On the idle side of a robot's hinge, this arm carries the swinging half on a fixed brass journal of 4.4 mm diameter, with 3.3 mm between the journal's flange and its retaining nut. From the joint axis, the swinging half's end plate has its inner face 33 mm away and runs from 19.5 mm above the axis to 32.5 mm below. The arm joins it there, flush with its side edge. The fixed half's end plate stands 33 mm from the axis on the opposite side, and the joint swings 90 degrees each way. Expect 8 N across the journal when a neighbouring joint stalls, slow swinging motion and dry indoor floors. The yearly need is 90.

The arm needs a wide root, a true bearing hole and a tip that clears the opposite plate. It is laser-cut from 3 mm acrylic, which leaves 0.3 mm of end float in the 3.3 mm space if the sheet is true to size. Cast sheet sold as 3 mm may be up to 0.7 mm thicker, and from 3.3 mm the nut would clamp the arm and jam the hinge. So each sheet must be gauged before cutting, and none above 3.2 mm used, which keeps at least 0.1 mm of float.

The root takes the end plate's full 52 mm, for the longest cement line. From its corners two straight edges run tangent to a 10 mm radius round the axis. A square-ended arm would have a corner at 10 and 32.5 mm, 34 mm from the axis, and would strike the fixed plate at 33 mm as it swings.

A laser-cut bore is not true enough for a bearing, so the hole is drilled and reamed to 4.5 mm in a jig, giving 0.1 mm of clearance. At 8 N it carries 8 / (4.4 × 3) = 0.6 MPa. A countersink to 5 mm on one side clears the journal's root and leads it in.

The part in FreeCAD (millimetres):

```python
"""Outer arm. It is butted flush with three edges of its end plate."""

from math import acos, atan2, cos, hypot, sin
import FreeCAD as App
import Part
from FreeCAD import Vector

SHEET, SIDE, MODULE = 3, 52, 72
RISE = 6.5  # the axis lies this far off the module's centre line
REACH = MODULE / 2 - SHEET
TOP, BOTTOM = SIDE / 2 - RISE, -SIDE / 2 - RISE
ARM_TIP = 10
LEAD_IN = 0.5
BEARING_D = 4.5


def arm_outline(way):
    """Two tangents from the end plate's corners to the round tip; way: the side of the axis on which the end plate lies."""
    corners = [Vector(way * REACH, TOP, 0), Vector(way * REACH, BOTTOM, 0)]
    angles = [atan2(c.y, c.x) + turn * way * acos(ARM_TIP / hypot(c.x, c.y)) for c, turn in zip(corners, (1, -1))]
    upper, lower = [Vector(ARM_TIP * cos(a), ARM_TIP * sin(a), 0) for a in angles]
    sides = Part.makePolygon([upper, *corners, lower])
    tip = Part.Arc(lower, Vector(-way * ARM_TIP, 0, 0), upper).toShape()
    return Part.Face(Part.Wire(sides.Edges + [tip]))


outline = arm_outline(-1)
arm = outline.extrude(Vector(0, 0, SHEET))
arm = arm.cut(Part.makeCylinder(BEARING_D / 2, SHEET))
sink = LEAD_IN / 2
arm = arm.cut(Part.makeCone(BEARING_D / 2, (BEARING_D + LEAD_IN) / 2, sink, Vector(0, 0, SHEET - sink)))

result = arm
Part.show(result)
```
